In a piston pump, a flat steel retainer holds nine slippers against a tilting plate. It needs a spherical centre to rock on, and that is this part. Measure from the ball centre, on the shaft axis; "front" is toward the plate.

- The retainer has a hollow spherical seat of radius 34.5 mm, from 4.5 to 14 mm in front of the centre along its own axis. It tilts up to 17°.
- The part slides on a hardened hub of 58.92 mm and turns with it at up to 1,500 rpm.
- Three steel pins with 4 mm flat tips, on radius 33.1 mm, push it forward from 8 mm behind the centre with 540 N each.
- It runs in mineral oil. We build 2,000 pumps a year with one in each.

Both partners are hardened and the ball rubs on one of them all the time, so I choose aluminium bronze. It is a plain turned ring, tumbled to take off the burrs.

The ball radius is 34.48 mm for 0.04 mm of play on diameter, and the bore is 59 mm. At 17° the retainer's seat reaches 5.7 mm behind the centre on one side, so the rear face at 8 mm still supports it. On the other side the seat begins 14.3 mm in front. I carry the ball forward to 16 mm, where the wall is down to 1 mm; it would run out to a knife edge just short of 18.

The rear face is only 4 mm wide, so each pin bears on little more than half its tip. That is about 8 mm², or 68 MPa, which this bronze takes.

CAD program (OpenSCAD, mm):

```openscad
// Ball guide.

$fn = 180;

PLAY = 0.04;  // running fits, off the inner piece's diameter
GUIDE_R = 34.5;
GUIDE_FRONT = -16;
GUIDE_BACK = 8;
BARREL_HUB_D = 59;

function on_ball(r, z) = [sqrt(r * r - z * z), z];

GUIDE_BALL_R = GUIDE_R - PLAY / 2;
BALL_GUIDE = [for (z = [GUIDE_FRONT : GUIDE_BACK]) on_ball(GUIDE_BALL_R, z)];

// Ring about z between a bore and an outline.
module turned(outline, bore_d) {
    rotate_extrude()
        polygon(concat(
            [[bore_d / 2, outline[0][1]]],
            outline,
            [[bore_d / 2, outline[len(outline) - 1][1]]]
        ));
}

turned(BALL_GUIDE, BARREL_HUB_D);
```
